At the back of a robot's head, an upper and a lower shell meet, and a small cover closes the opening left at their seam. Seen from behind, with the opening's centre as datum, the opening is 50.9 mm wide and 8.1 mm high with round ends. Two tabs of the lower shell lie about 2 mm under the outer skin. At 21.4 mm to each side, 2.2 mm screws with heads 4.2 mm across and 1.8 mm high pass through the tabs into lugs of the upper shell, tying the shells together. Lifting the robot by its head puts up to 17 N across this joint. Indoors, wiped clean, 5,000 a year.

Since the two screws that join the shells pass through this opening anyway, they can hold the cover too. The strip is a flat ABS moulding, 50.3 x 7.5 mm and 2.5 mm thick, which leaves 0.3 mm all round. Its edges lean by 3 degrees, narrowing outward, so that it draws straight from the mould. The widest face goes in first, so it is the 0.3 mm that lets the strip drop in; at the outer face the gap has grown to 0.4 mm.

It rests on the tabs and stands about 0.4 mm proud of the skin. Each 2.5 mm screw hole has a 4.7 mm counterbore, concentric with the strip's round end, so the wall round the head is an even 1.3 mm.

The floor under the head is 1.1 mm. It is only clamped, as the 17 N passes through screws and tabs. The counterbore is 1.4 mm deep, so the 1.8 mm heads stand 0.4 mm out. A thinner floor would sink them further, but would crack sooner when a screw is overtightened.

The model, in FreeCAD:

```python
"""Rear strip. z is up and +y points out of the back of the head; the opening's centre is at x = 0, z = 169.6, and the strip rests on the tabs at y = 82."""

import math
import FreeCAD as App
import Part
from FreeCAD import Vector

GAP = 0.3  # the line between two covers
SMALL = dict(d=2.2, length=6.5, head=4.2, high=1.8, pilot=1.7, clear=2.5, boss=4.4, well=4.9)  # ST2.2 for plastics
Y = Vector(0, 1, 0)

REAR_SEAM = 169.6
STRIP_SCREW, STRIP_Y, STRIP_T, STRIP_FLOOR = 21.4, 82, 2.5, 1.1
STRIP_R = 3.9


def rounded(y, grow=0.0):
    """The strip's outline at y, moved outward by grow."""
    r = STRIP_R + grow
    low, high = REAR_SEAM - r, REAR_SEAM + r
    a = Vector(-STRIP_SCREW, y, low)
    b = Vector(STRIP_SCREW, y, low)
    c = Vector(STRIP_SCREW, y, high)
    d = Vector(-STRIP_SCREW, y, high)
    return Part.Wire([
        Part.LineSegment(a, b).toShape(),
        Part.Arc(b, Vector(STRIP_SCREW + r, y, REAR_SEAM), c).toShape(),
        Part.LineSegment(c, d).toShape(),
        Part.Arc(d, Vector(-STRIP_SCREW - r, y, REAR_SEAM), a).toShape(),
    ])


def prism(start, end, grow=0.0, draft=0.0):
    """The outline drawn from start to end along y; it narrows by the draft on its way."""
    narrowed = grow - abs(end - start) * math.tan(math.radians(draft))
    return Part.makeLoft([rounded(start, grow), rounded(end, narrowed)], True, True)


strip = prism(STRIP_Y, STRIP_Y + STRIP_T, -GAP / 2, 3)
for side in (-1, 1):
    x = side * STRIP_SCREW
    hole = Part.makeCylinder(SMALL["clear"] / 2, STRIP_T + 2, Vector(x, STRIP_Y - 1, REAR_SEAM), Y)
    well = Part.makeCylinder(SMALL["well"] / 2 - 0.1, STRIP_T - STRIP_FLOOR + 1, Vector(x, STRIP_Y + STRIP_FLOOR, REAR_SEAM), Y)
    strip = strip.cut(hole).cut(well)

result = strip
Part.show(result)
```
